- Servo gear that turns the front foot of a small walking robot 90 degrees each way.
- Datum: servo axis, z = 0 on the collar below its spline.
- Spline: 5 mm, 20 teeth, 3.5 mm long, with an M2 thread in its end. A 6 mm washer, 0.5 mm thick, goes under the screw.
- Mating gear: 30 teeth, module 1, 20 degrees, sintered nylon, axis 30 mm away, face from z = -0.5 to 4.0.
- The servo turns 180 degrees in use, so the ratio is one to one.
- Torque: 0.6 N m at stall.
- No lubrication, indoors.
- Quantity: six a year.

One to one on 30 mm centres gives 30 teeth of module 1. At stall the tooth load is 0.6 / 0.015 = 40 N, which puts about 30 MPa into the root of a 3.7 mm wide tooth. Acetal bears that, and it runs dry against nylon.

Six a year are turned from bar, hobbed and broached for the spline, with no mould. The teeth are thinned by 0.15 mm to leave some backlash, since the mating gear is sintered and less exact.

The 3.7 mm width keeps the gear within the mating face. It is also 0.2 mm more than the spline's length, so the washer clamps the gear and not the end of the shaft. A 17 mm boss, 0.8 mm high, surrounds a 7 mm well in which the washer lies.

CAD program (build123d, mm):

```python
"""Front swivel gear."""

import math
from build123d import *

SPLINE_DEPTH = 0.25
MINI_SPLINE_D, MINI_SPLINE_TEETH = 5, 20
MODULE, PRESSURE_ANGLE, BACKLASH = 1, 20, 0.15
FRONT_TEETH = (30, 30)
GEAR_T = 3.7
GEAR_BOSS_D, GEAR_BOSS_H, GEAR_WELL_D = 17, 0.8, 7


def polar(r, degrees):
    return r * math.cos(math.radians(degrees)), r * math.sin(math.radians(degrees))


def outline(points):
    """A polygon through its corners, facing +z."""
    area = sum(a[0] * b[1] - b[0] * a[1] for a, b in zip(points, points[1:] + points[:1]))
    return Face(Wire.make_polygon(points if area > 0 else points[::-1]))


def serration(d, teeth):
    """Corners of a servo spline."""
    return [polar(d / 2 - SPLINE_DEPTH * (k % 2), 180 * k / teeth) for k in range(2 * teeth)]


def gear_outline(teeth):
    """Involute spur teeth, the first on +x."""
    pitch_r, angle = MODULE * teeth / 2, math.radians(PRESSURE_ANGLE)
    base_r, tip_r, root_r = pitch_r * math.cos(angle), pitch_r + MODULE, pitch_r - 1.25 * MODULE

    def half(r):
        roll = math.acos(min(base_r / r, 1))
        return math.degrees((math.pi * MODULE / 2 - BACKLASH) / (2 * pitch_r) + math.tan(angle) - angle - math.tan(roll) + roll)

    with BuildSketch(mode=Mode.PRIVATE) as sketch:
        with BuildLine():
            for k in range(teeth):
                at, step = 360 * k / teeth, 360 / teeth
                for side in (-1, 1):
                    ThreePointArc(*(polar(r, at + side * half(r)) for r in (root_r, pitch_r, tip_r)))
                Line(polar(tip_r, at - half(tip_r)), polar(tip_r, at + half(tip_r)))
                Line(polar(root_r, at + half(root_r)), polar(root_r, at + step - half(root_r)))
        make_face()
    return sketch.sketch


teeth = FRONT_TEETH[1]

with BuildPart(mode=Mode.PRIVATE) as gear:
    with BuildSketch():
        add(gear_outline(teeth))
        add(outline(serration(MINI_SPLINE_D, MINI_SPLINE_TEETH)), mode=Mode.SUBTRACT)  # mini servo spline, 20 teeth
    extrude(amount=GEAR_T)
    with BuildSketch(Plane.XY.offset(GEAR_T)):
        Circle(GEAR_BOSS_D / 2)
        Circle(GEAR_WELL_D / 2, mode=Mode.SUBTRACT)
    extrude(amount=GEAR_BOSS_H)

result = gear.part
```
